In a hand exoskeleton a rigid plate lies behind the fingers. The strap round the last finger joints has to sit further out, at a distance that suits each wearer. This part carries that strap. x runs along the fingers from the knuckle axis, y across them from the middle of the hand.

- Plate: flat back, from x = 16 to 48. Two M3 threads, flush, at x = 43.5, y = +24 and -24.
- Screw ends stand 8 mm proud of the back at x = 20 and 44, y = -45 and +48.
- A second strap passes over the plate's back from x = 22 to 40.
- Outer strap: 18 mm wide, from x = 52 to 70 at the shortest setting, round fingers that lie between y = -37 and +49. A foam pad is glued behind them.
- Adjustment: 20 mm outwards, with the hand in place.
- Load: 70 N towards the palm, at the middle of the strap's width and y = 0.
- Next to skin. 20 a year.

Since a strap has to pass over it, the part should be flat and thin: a 1.5 mm sheet, laser-cut, with no bends. A crosspiece from y = -37 to +49 takes the strap. Two tongues, 16 mm wide, run back over the plate at y = 24 and -24, clear of the proud screws.

Each tongue has a slot of 23 x 3.2 mm, which lets a 3 mm screw travel 20 mm. Both screws are reached from the back of the hand.

At full reach the 70 N acts 33 mm beyond the plate's edge, so the moment is 2,310 N mm. There the slots leave 12.8 mm of each tongue, together 9.6 mm³ of section modulus, and the stress is 241 MPa. 5052 would bend for good and 6061 would be near its limit, so the sheet is 7075. Six 12 mm holes lighten the crosspiece and vent the pad. It is tumbled so that no edge chafes the strap, then anodised.

The model, in OpenSCAD:

```openscad
// Finger carrier. Carries the outer strap. Its two tongues slide 20 mm out on the finger plate's back, for fingers up to 130 mm long.

$fn = 96;

BOX_X0 = 16;
BOX_W = 32;
BOX_X1 = BOX_X0 + BOX_W;
FINGER_HALF = 49;
CARRIER_T = 1.5;
CARRIER_X0 = BOX_X1 + 1;
CARRIER_X1 = 72;
CARRIER_FOOT = -37;
CARRIER_TRAVEL = 20;
TONGUE_W = 16;
TONGUE_AT = 24;
CLAMP_X = 43.5;
SLOT_W = 3.2;
VENT_D = 12;  // holes under the carrier's pad
VENT_PITCH = 14;

INNER_R = 2;   // plate corners on the tongue side, and the tongue roots
OUTER_R = 3;   // plate corners on the far side
TONGUE_R = 6;  // tongue tips
eps = 0.01;

end = CLAMP_X - CARRIER_TRAVEL - 4.5;

module plate() {
    hull() {
        for (y = [CARRIER_FOOT + INNER_R, FINGER_HALF - INNER_R])
            translate([CARRIER_X0 + INNER_R, y]) circle(INNER_R);
        for (y = [CARRIER_FOOT + OUTER_R, FINGER_HALF - OUTER_R])
            translate([CARRIER_X1 - OUTER_R, y]) circle(OUTER_R);
    }
}

// Runs along x into the plate, centred on y = 0.
module tongue() {
    hull() {
        for (side = [-1, 1])
            translate([end + TONGUE_R, side * (TONGUE_W / 2 - TONGUE_R)]) circle(TONGUE_R);
        translate([CARRIER_X0, -TONGUE_W / 2]) square([INNER_R, TONGUE_W]);
    }
}

module outline() {
    // Rounds the inner corners at the tongue roots.
    offset(r = -INNER_R) offset(delta = INNER_R)
        union() {
            plate();
            for (middle = [TONGUE_AT, -TONGUE_AT])
                translate([0, middle]) tongue();
        }
}

module slot(length, width) {
    hull()
        for (side = [-1, 1])
            translate([side * length / 2, 0]) circle(d = width);
}

module carrier() {
    linear_extrude(CARRIER_T)
        difference() {
            outline();
            for (side = [-1, 1])
                translate([CLAMP_X - CARRIER_TRAVEL / 2, side * TONGUE_AT])
                    slot(CARRIER_TRAVEL + 3 - SLOT_W, SLOT_W);
            translate([(CARRIER_X0 + CARRIER_X1) / 2 + 2, (CARRIER_FOOT + FINGER_HALF) / 2])
                for (i = [0:5])
                    translate([0, (i - 2.5) * VENT_PITCH]) circle(d = VENT_D);
        }
}

carrier();
```
